Please design the top cover of a handheld gripper, 300 a year. It carries two ball rails below and a camera bracket above. Datum: centre line x = 0, body front y = 0, cover underside z = 0.

- Housing below: 174 mm wide to y = 22, tapering to 127 at y = 95; 3 mm walls; M3 screws from below at (±79, 30), (±69, 59), (±27.5, 90), each in a 9 mm boss. Two lugs for return springs, 14 mm wide at x = ±17.5, reach in from the rear wall to y = 85.5. Bosses and lugs rise to z = 0. Its front is open; its floor lies at z = -15 and offers a 2.5 mm thread-forming screw at (0, 2.5).
- Rails, 9 mm wide: 165 long across at y = 10, eight M3 screws; 70 long fore-and-aft, centred at y = 54, four. Pitch 20.
- Bracket: M3 at (±35, 70), (±35, 90), (0, 90).
- A driver must pass at (±10, 69) and (±10, 82).
- Closed finger parts come within 5.7 of centre. A cam with R9 lobes at (±10, 10.5) must be caught within 1 mm if it slides forward.

Loads: on the cross rail 3.3 N m about its length and 7 N m about the vertical; 6 N m on the other. Storage to 50 °C.

The cover has to hold two rails straight and prop a body that is open across its front. I print it in PETG, show face down, which suits 50 °C and lets everything on the underside grow upward.

The plate is 5 mm thick: rail and case inserts sit in holes 4 mm deep and leave 1 mm of skin. Ribs 1.2 mm high give each rail an edge to be set against. Pull-out of the short inserts under the rail moments needs a test.

A post 10 × 5 × 15 mm fills the gap between the closed fingers and takes the floor's screw, so floor and lid stiffen each other. Its rear corners are bevelled by 2.6 mm; the cam's lobes clear them by about 0.3 mm and land there if the cam slides forward.

At the rear a spigot 1.6 mm thick and 2 mm high locates inside the walls with 0.3 mm clearance. Four 6.3 mm holes let the driver through.

The part in build123d (millimetres):

```python
"""Lid."""

from build123d import *

WINDOW_H = 15
LID_T = 5
PUSH = 0.15
LEAD = 0.4
HEAD_D = 6.3
INSERT_D = 4
SHORT_INSERT = 3
BODY_HALF, REAR_HALF, BODY_L, SHOULDER_Y = 87, 63.5, 95, 22
FRONT_R, SHOULDER_R, REAR_R, BODY_CHAMFER = 2, 6, 10, 1
WALL = 3
POST_W, POST_L, POST_CHAMFER, POST_R = 10, 5, 2.6, 0.8
POST_SCREW = (0, POST_L / 2)
POST_SCREW_L = 12
POST_PILOT = 2
BOSS_D = 9
CASE_SCREWS = [(s * x, y) for x, y in ((79, 30), (69, 59), (27.5, 90)) for s in (1, -1)]
LIP_W, LIP_H, LIP_FROM = 1.6, 2, 59  # spigot of the lid inside the walls
FENCE_W, FENCE_H = 1.6, 1.2  # ribs that the rails are set against
RAIL_W = 9
RAIL_PITCH = 20
FINGER_RAIL_L, FINGER_RAIL_Y, FINGER_RAIL_HOLES = 165, 10, 8
TRIGGER_RAIL_L = 70
TRIGGER_RAIL_Y = 54
TRIGGER_RAIL_HOLES = 4
SPRING_X = 17.5
LUG_W = 14
GRIP_SCREWS = [(s * 10, y) for y in (69, 82) for s in (1, -1)]
PLATE_SCREWS = [(35, 70), (-35, 70), (35, 90), (0, 90), (-35, 90)]
UP = (Align.CENTER, Align.CENTER, Align.MIN)


def both(half):
    """A symmetric outline from its right half."""
    return [*half, *[(-x, y) for x, y in reversed(half) if x]]


def slab(x0, x1, y0, y1, z0, z1, mode=Mode.ADD):
    with Locations((x0, y0, z0)):
        Box(x1 - x0, y1 - y0, z1 - z0, align=Align.MIN, mode=mode)


def holes(points, d, mouth, end, lead=0):
    """Upright holes from the level of their mouth to that of their end, with a lead-in."""
    with Locations(*[Location((x, y, mouth), (0 if end > mouth else 180, 0, 0)) for x, y in points]):
        Cylinder(d / 2, abs(end - mouth), align=UP, mode=Mode.SUBTRACT)
        if lead:
            Cone(d / 2 + lead, d / 2, lead, align=UP, mode=Mode.SUBTRACT)


def at(shapes, axis, value):
    """The edges or vertices that lie wholly at one place along an axis."""
    return ShapeList(s for s in shapes if all(abs(c.dot(axis.direction) - value) < 0.01 for c in (s.bounding_box().min, s.bounding_box().max)))


def rail_holes(count):
    return [(k - (count - 1) / 2) * RAIL_PITCH for k in range(count)]


RAIL_SCREWS = [(x, FINGER_RAIL_Y) for x in rail_holes(FINGER_RAIL_HOLES)] + [(0, TRIGGER_RAIL_Y + y) for y in rail_holes(TRIGGER_RAIL_HOLES)]


def body_plan(inset=0):
    with BuildSketch() as plan:
        Polygon(*both([(BODY_HALF, 0), (BODY_HALF, SHOULDER_Y), (REAR_HALF, BODY_L)]), align=None)
        if inset:
            offset(amount=-inset, kind=Kind.INTERSECTION)
        front, shoulder, rear = [row[0].Y for row in plan.vertices().group_by(Axis.Y)]
        fillet(at(plan.vertices(), Axis.Y, rear), REAR_R - inset)
        fillet(at(plan.vertices(), Axis.Y, shoulder), SHOULDER_R - inset)
        fillet(at(plan.vertices(), Axis.Y, front), FRONT_R)
    return plan.sketch


with BuildPart() as lid:
    extrude(body_plan(), LID_T)
    chamfer(at(lid.edges(), Axis.Z, LID_T), BODY_CHAMFER)
    # Spigot, broken at the housing's screw bosses and across its two rear lugs
    with BuildSketch():
        add(body_plan(WALL + 2 * PUSH))
        add(body_plan(WALL + 2 * PUSH + LIP_W), mode=Mode.SUBTRACT)
        Rectangle(2 * BODY_HALF, 2 * LIP_FROM, mode=Mode.SUBTRACT)
        Rectangle(2 * SPRING_X + LUG_W, 2 * BODY_L, mode=Mode.SUBTRACT)
        with Locations(*CASE_SCREWS):
            Circle(BOSS_D / 2 + 2 * PUSH, mode=Mode.SUBTRACT)
    extrude(amount=-LIP_H)
    chamfer(at(lid.edges(), Axis.Z, -LIP_H), LEAD)
    # Fences behind the finger rail and beside the trigger rail
    fence_y = FINGER_RAIL_Y + RAIL_W / 2
    slab(-FINGER_RAIL_L / 2, FINGER_RAIL_L / 2, fence_y, fence_y + FENCE_W, -FENCE_H, 0)
    slab(RAIL_W / 2, RAIL_W / 2 + FENCE_W, TRIGGER_RAIL_Y, TRIGGER_RAIL_Y + TRIGGER_RAIL_L / 2, -FENCE_H, 0)
    # The middle post: with the trigger out, the cam's lobes stop on its bevels and the finger blocks stay on their rail
    with BuildSketch() as post:
        Polygon(*both([(POST_W / 2, 0), (POST_W / 2, POST_L - POST_CHAMFER), (POST_W / 2 - POST_CHAMFER, POST_L)]), align=None)
        fillet(at(post.vertices(), Axis.Y, 0), POST_R)
    extrude(amount=-WINDOW_H)
    holes([POST_SCREW], POST_PILOT, -WINDOW_H, POST_SCREW_L - 2 - WINDOW_H)
    holes(RAIL_SCREWS + CASE_SCREWS, INSERT_D, 0, SHORT_INSERT + 1)
    holes(PLATE_SCREWS, INSERT_D, LID_T, 0)
    # A driver reaches the grip's screws here, under the camera mount
    holes(GRIP_SCREWS, HEAD_D, LID_T, 0, LEAD)

result = lid.part
```
